Each suction nozzle of a placement head hangs in its own holder, 30 to a machine and 1,800 a year, side by side at a pitch as small as 16 mm. With z from the nozzle's tip and x forward from its axis, the holder seats on a plate at x = -17 that has a groove 2.5 mm wide and 2 deep from z = 52 to 77 and an M4 screw coming through at z = 48; it takes a spline nut 12 mm in diameter and 30 long, with a 10 mm spring below it that needs 13 mm of length. The spindle's lower collar ends at z = 31 and its upper cap begins at z = 75, and both must stop on the holder so that the nozzle gives exactly 3 mm; spring force is 3 N, and the head accelerates sideways at 30 m/s².

The stops fix the height. The cap rests on the top at z = 75, and the collar must meet the underside after 3 mm, at z = 34. That makes 41 mm.

The width is 15.8 mm, which leaves 0.2 mm between neighbours and walls of 1.9 mm beside the 12 mm bore. Loads are only a few newtons, so 6061-T6 is enough, milled in three set-ups.

The bore runs straight through. The nut fills it from z = 44 to 74, held by an M3 set screw from the front, and the spring works in the same bore below.

A tongue on the back, 2.46 mm wide, squares the holder in its groove. It is 1.6 mm high in a 2 mm groove, so the flat back seats, not the tongue. One M4 thread, 9 mm deep, pulls it home and stops 2 mm short of the bore.

The part in build123d (millimetres):

```python
"""Holder."""

from functools import cache
from build123d import *

X = Vector(1, 0, 0)
Z = Vector(0, 0, 1)
LEAD_IN = 0.5


def both(value, about=0):
    return about - value, about + value


RAIL_STACK = 30
MINI_STACK = 16
BEAM_SEAT = 340
NOZZLE_X = 430
GROOVE_W, GROOVE_DEEP, TONGUE_PLAY, TONGUE_RELIEF = 2.5, 2, 0.04, 0.4  # a groove at each station takes the tongue of a holder or feeder
CARRIAGE_X = BEAM_SEAT + RAIL_STACK
CARRIAGE_T = 15
CARRIAGE_FACE = CARRIAGE_X + CARRIAGE_T
SLIDE_X = CARRIAGE_FACE + MINI_STACK
SLIDE_T = 12
SLIDE_FACE = SLIDE_X + SLIDE_T
TIP_Z, HOLDER_Z, HOLDER_W, HOLDER_SCREW_Z = 1015, (1049, 1090), 15.8, 1063  # with the row down, a key passes under the carriage
TONGUE_Z = (HOLDER_SCREW_Z + 6, HOLDER_Z[1])
SPLINE_NUT = (12, 30)


def block(xs, ys, zs, mode=Mode.ADD):
    """A box between two values of x, y and z."""
    with Locations(tuple(sum(pair) / 2 for pair in (xs, ys, zs))):
        Box(*(abs(b - a) for a, b in (xs, ys, zs)), mode=mode)


def facing(point, way):
    return Plane(origin=point, z_dir=way).location


def boss(points, way, d, high, mode=Mode.ADD):
    """Cylinders that stand on the points and rise along way."""
    with Locations(*[facing(p, way) for p in points]):
        Cylinder(d / 2, high, align=(Align.CENTER, Align.CENTER, Align.MIN), mode=mode)


def drill(points, way, d, deep):
    """Holes whose mouths lie at the points and look along way. A tapped hole has its thread's major diameter."""
    boss(points, -way, d, deep, Mode.SUBTRACT)


def bearing_seat(point, way, d, deep):
    """Bored, with a lead-in."""
    drill([point], way, d, deep)
    with Locations(facing(point, -way)):
        Cone(d / 2 + LEAD_IN, d / 2, LEAD_IN, align=(Align.CENTER, Align.CENTER, Align.MIN), mode=Mode.SUBTRACT)


HOLDER_LOW, HOLDER_TOP = (z - TIP_Z for z in HOLDER_Z)  # a nozzle's pieces are drawn about its tip
SPLINE_NUT_Z, HOLDER_FRONT = (HOLDER_TOP - 1 - SPLINE_NUT[1], HOLDER_TOP - 1), 11


@cache
def make_holder():
    """A set screw keeps the spline nut in its bore."""
    back = SLIDE_FACE - NOZZLE_X
    with BuildPart() as holder:
        block((back, HOLDER_FRONT), both(HOLDER_W / 2), (HOLDER_LOW, HOLDER_TOP))
        block((back - GROOVE_DEEP + TONGUE_RELIEF, back), both((GROOVE_W - TONGUE_PLAY) / 2), [z - TIP_Z for z in TONGUE_Z])
        bearing_seat((0, 0, HOLDER_TOP), Z, SPLINE_NUT[0], HOLDER_TOP - HOLDER_LOW)  # H7
        drill([(back, 0, HOLDER_SCREW_Z - TIP_Z)], -X, 4, 9)
        drill([(HOLDER_FRONT, 0, sum(SPLINE_NUT_Z) / 2)], X, 3, HOLDER_FRONT)
    return holder.part


result = make_holder()
```
